Floor of a six-rotor drone's hub; arms, landing gear, camera and electronics fasten to it. Datum: hub centre, nose toward −y.

- Two fixed arms along ±x: M3 screws 81 and 106 mm out, 12.5 mm either side.
- Four arms at 60, 120, 240 and 300° fold 60° toward the x axis. Pivot: 81 mm out, 12.5 mm to the side away from the fold, in a 5.5 mm bush. An M3 lock screw travels 25 mm from the pivot; the arm must stop within 0.5° at both ends.
- Landing gear holders below: screws at x ±31, y ±102.8 and ±119.2; each pushes up with 200 N.
- Camera: 1/4-20 screw at (0, −128), 0.5 kg.
- Circuit board: M3 on a 45 mm square; live solder joints 6 mm above.
- Socket bracket: M3 at x 18, y −102 and −93.
- Six speed controllers, 22 mm wide, tied down midway between arms, 61 mm out.
- Voltage regulator below, at the tail: three leads come up through the floor at y 99, between x −7 and 1, with plugs up to 10.2 mm wide.
- 1,000 a year.

One flat piece has to place every neighbour and lie under live solder joints, so I take 2 mm glass-epoxy laminate, drilled and routed. It insulates, and all features are through cuts made in one set-up.

The outline follows the loads. Six lobes, 37 mm wide, reach 112.5 mm to carry the arm roots. A 96 mm wide deck runs to y ±125 over the landing gear holders, which push up against the plate on landing instead of hanging on their screws. A 26 mm tongue carries the camera. Its hole is 6.6 mm, which leaves a full-size screw about 0.28 mm. At 6.35 mm, the screw's own nominal diameter, it would have only about 0.03 mm and might bind.

Each lock screw runs in a 3.2 mm arc slot of 25 mm radius. Its ends are the stops: 0.1 mm of play on 25 mm is 0.23°. The inner corners beside the two side lobes have 29 mm fillets, which spread the stress from the arms. Pairs of 3.5 mm holes, 23 mm apart, take the ties. Slots and round windows remove laminate between the fastening points. The 18 mm window at (0, 99) also lets the regulator's leads and plugs through.

CAD program (FreeCAD, mm):

```python
"""Lower plate."""

import FreeCAD as App
import Part
from FreeCAD import Vector

M3_CLEAR = 3.2
BOOM_Y = 111
SADDLE_X = 31
SADDLE_SCREW = 8.2
POST_AT = 12.5
ROOTS = (81, 106)
FOLD = 60
BUSH_D = 5.5
PLATE_T = 2
LOBE_R, LOBE_W, LOBE_CORNER, BAY_FILLET = 112.5, 37, 6, 29
FIXED_WINDOW, SWIVEL_WINDOW = (93.5, 15), (87, 11)  # distance from the centre, diameter
DECK_W, DECK_Y, DECK_CORNER = 96, 125, 10
CAMERA_Y, CAMERA_HOLE, TONGUE_W = -128, 6.6, 26  # the hole clears a 1/4-20 UNC tripod screw
GRILLE, GRILLE_PITCH, GRILLE_W = (30, 44, 50), 7, 3
SIDE_WINDOW, SMALL_WINDOW, END_WINDOW = (50, 31), (15, 46, 14), (99, 18)
DECK_SLOT = (19, 78, 20, 6)  # x, y, length, width
TIE_R, TIE_HOLE = 61, 3.5
EAR_FILLET = 3
BOARD_HOLES = 45
ESC = (40, 22, 8)
TIE_T = 1
XT90_AT = (18, -111)
BRACKET_SCREWS = (9, 18)
ARMS = range(6)
FOLDS = (0, -1, 1, 0, -1, 1)
FIXED, FOLDING = [k for k in ARMS if not FOLDS[k]], [k for k in ARMS if FOLDS[k]]
BAYS = [60 * k + 30 for k in ARMS]


def turned(angle, x, y=0, z=0):
    return App.Rotation(Vector(0, 0, 1), angle).multVec(Vector(x, y, z))


def on_arm(k, along, across=0, z=0):
    return turned(60 * k, along, across, z)


def hinge_posts(along):
    """Where the folding arms' pivots or lock screws stand at this distance: on the side that each folds away from."""
    return [(k, along, -FOLDS[k] * POST_AT) for k in FOLDING]


ROOT_SCREWS = [(k, r, side * POST_AT) for k in FIXED for r in ROOTS for side in (1, -1)]
PIVOTS = hinge_posts(ROOTS[0])


def disc(diameter, at):
    return Part.Face(Part.Wire(Part.makeCircle(diameter / 2, at)))


def slot(length, width, x, y):
    """Round-ended slot along Y, centred on x, y; length is overall."""
    r = width / 2
    h = length / 2 - r
    a, b = Vector(x + r, y - h, 0), Vector(x + r, y + h, 0)
    c, d = Vector(x - r, y + h, 0), Vector(x - r, y - h, 0)
    return Part.Face(Part.Wire([
        Part.LineSegment(a, b).toShape(),
        Part.Arc(b, Vector(x, y + h + r, 0), c).toShape(),
        Part.LineSegment(c, d).toShape(),
        Part.Arc(d, Vector(x, y - h - r, 0), a).toShape(),
    ]))


def arc_slot(centre, radius, start, end, width):
    """Round-ended slot along an arc, counterclockwise from start to end."""
    w = width / 2
    mid = (start + end) / 2

    def at(angle, r, across=0):
        return centre + turned(angle, r, across)

    return Part.Face(Part.Wire([
        Part.Arc(at(start, radius + w), at(mid, radius + w), at(end, radius + w)).toShape(),
        Part.Arc(at(end, radius + w), at(end, radius, w), at(end, radius - w)).toShape(),
        Part.Arc(at(end, radius - w), at(mid, radius - w), at(start, radius - w)).toShape(),
        Part.Arc(at(start, radius - w), at(start, radius, -w), at(start, radius + w)).toShape(),
    ]))


def uprights(shape, test=lambda c: True):
    """Vertical edges whose centre passes the test."""
    return [e for e in shape.Edges if e.BoundBox.ZLength > PLATE_T / 2 and test(e.CenterOfMass)]


def star():
    # each bar makes two opposite lobes
    bar = Part.makeBox(2 * LOBE_R, LOBE_W, PLATE_T, Vector(-LOBE_R, -LOBE_W / 2, 0))
    bars = [bar.rotated(Vector(0, 0, 0), Vector(0, 0, 1), 60 * k) for k in (1, 2)]
    outline = bar.multiFuse(bars).removeSplitter()
    outline = outline.makeFillet(LOBE_CORNER, uprights(outline, lambda c: c.Length > ROOTS[1]))
    # the bays' inner corners are where neighbouring lobes meet, LOBE_W from the centre
    return outline.makeFillet(BAY_FILLET, uprights(outline, lambda c: abs(c.x ** 2 + c.y ** 2 - LOBE_W ** 2) < 0.1))


def root_holes():
    """Screw holes, bush seats, lobe windows, and the arc slots, which end in plain stops here."""
    holes = [disc(M3_CLEAR, on_arm(*at)) for at in ROOT_SCREWS]
    for k, r, across in PIVOTS:
        pivot = on_arm(k, r, across)
        holes.append(disc(BUSH_D, pivot))
        start, end = sorted((60 * k, 60 * k + FOLDS[k] * FOLD))
        holes.append(arc_slot(pivot, ROOTS[1] - r, start, end, M3_CLEAR))
    for k in ARMS:
        r, d = SWIVEL_WINDOW if FOLDS[k] else FIXED_WINDOW
        holes.append(disc(d, on_arm(k, r)))
    return holes


deck = Part.makeBox(DECK_W, 2 * DECK_Y, PLATE_T, Vector(-DECK_W / 2, -DECK_Y, 0))
deck = deck.makeFillet(DECK_CORNER, uprights(deck))
tongue = slot(2 * TONGUE_W, TONGUE_W, 0, CAMERA_Y + TONGUE_W / 2).extrude(Vector(0, 0, PLATE_T))
plate = star().multiFuse([deck, tongue]).removeSplitter()
plate = plate.makeFillet(EAR_FILLET, uprights(
    plate, lambda c: abs(abs(c.x) - DECK_W / 2) < 1e-3 and abs(c.y) < DECK_Y - DECK_CORNER - 1))
plate = plate.makeFillet(2.5, uprights(
    plate, lambda c: abs(c.y + DECK_Y) < 1e-3 and abs(c.x) < TONGUE_W))

holes = root_holes()
for i, length in enumerate(GRILLE[::-1]):
    for sx in (-1, 1):
        holes.append(slot(length, GRILLE_W, sx * (2 * i + 1) * GRILLE_PITCH / 2, 0))
for s in (-1, 1):
    holes.append(disc(SIDE_WINDOW[1], Vector(s * SIDE_WINDOW[0], 0, 0)))
    holes.append(disc(END_WINDOW[1], Vector(0, s * END_WINDOW[0], 0)))
for sx in (-1, 1):
    for sy in (-1, 1):
        holes.append(disc(SMALL_WINDOW[2], Vector(sx * SMALL_WINDOW[0], sy * SMALL_WINDOW[1], 0)))
        holes.append(slot(DECK_SLOT[2], DECK_SLOT[3], sx * DECK_SLOT[0], sy * DECK_SLOT[1]))
        holes.append(disc(M3_CLEAR, Vector(sx * BOARD_HOLES / 2, sy * BOARD_HOLES / 2, 0)))
        for y in (-SADDLE_SCREW, SADDLE_SCREW):
            holes.append(disc(M3_CLEAR, Vector(sx * SADDLE_X, sy * BOOM_Y + y, 0)))
for bay in BAYS:
    for side in (-1, 1):
        holes.append(disc(TIE_HOLE, turned(bay, TIE_R, side * (ESC[1] + TIE_T) / 2)))
for y in BRACKET_SCREWS:
    holes.append(disc(M3_CLEAR, Vector(XT90_AT[0], XT90_AT[1] + y, 0)))
holes.append(disc(CAMERA_HOLE, Vector(0, CAMERA_Y, 0)))

cutters = [h.translated(Vector(0, 0, -1)).extrude(Vector(0, 0, PLATE_T + 2)) for h in holes]
result = plate.cut(cutters)
Part.show(result)
```
